- A cross member of a heavy-lift drone. It passes through the welded cage and carries a folding rotor arm at each end.
- Datum: its middle, on its axis.
- The cage's side frames are welded to it 143 mm to either side.
- Each arm's hinge has a socket of 40.2 mm bore, from 270 to 340 mm out. Horizontal M6 bolts cross it at 287 and 315 mm, and a 6 mm spring pin at 301 mm.
- Each arm lifts with up to 490 N, centred 780 mm out. With only one of its two rotors at full thrust, it also twists the member by 104 N m.
- The cage is aged after welding. Beside a weld the alloy then yields at about 165 MPa.
- The hinges are bonded on, so the ends must be clean metal.
- Four a year.

Lift bends this member most at the side frames: 490 N x 637 mm = 312 N m. The sockets fix the outside at 40 mm, which leaves the wall to choose. With 3 mm the stress would be 104 MPa, right beside the welds. With 5 mm it is 312,000 / 4,295 = 73 MPa, a factor of 2.3 on 165. The twist adds only 12 MPa of shear. The thicker wall also gives the cross bolts more to bear on.

One straight 6061-T6 tube, 680 mm long, runs from socket floor to socket floor. The bending passes through it from arm to arm without a joint in the middle.

It is sawn, and its outer edges are chamfered by 0.5 mm to enter the sockets. The two 6.6 mm holes and the 6 mm hole at each end run horizontally, at mid-height, where bending stress is lowest. They are drilled after welding, so that heat can't pull the two ends' holes out of line.

The model, in CadQuery:

```python
"""Beam, along X from its middle. Z lies horizontal on the drone, the way the cross bolts run; Y is vertical."""

import cadquery as cq

BEAM_D = 40
BEAM_WALL = 5
HINGE_Y = 360
SOCKET_FLOOR = 20
SOCKET_BOLTS, SOCKET_PIN, SOCKET_PIN_X = (45, 73), (6, 50), 59  # a spring pin ISO 8752 6 x 50 clocks each tube without play
CLEARANCE = {3: 3.4, 4: 4.5, 5: 5.5, 6: 6.6, 8: 9}
LEAD_IN = 0.5
SIGNS = (1, -1)
BEAM_HALF = HINGE_Y - SOCKET_FLOOR
SOCKET_HOLES = [*[(x, CLEARANCE[6]) for x in SOCKET_BOLTS], (SOCKET_PIN_X, SOCKET_PIN[0])]
BEAM_HOLES = [(side * (HINGE_Y - x), d) for side in SIGNS for x, d in SOCKET_HOLES]

beam = (
    cq.Workplane("YZ", origin=(-BEAM_HALF, 0, 0))
    .circle(BEAM_D / 2)
    .circle(BEAM_D / 2 - BEAM_WALL)
    .extrude(2 * BEAM_HALF)
    .edges("%CIRCLE")
    .edges(cq.selectors.RadiusNthSelector(-1))
    .chamfer(LEAD_IN)
)
for x, d in BEAM_HOLES:
    beam = beam.cut(cq.Workplane("XY", origin=(x, 0, 0)).cylinder(2 * BEAM_D, d / 2))

result = beam
```
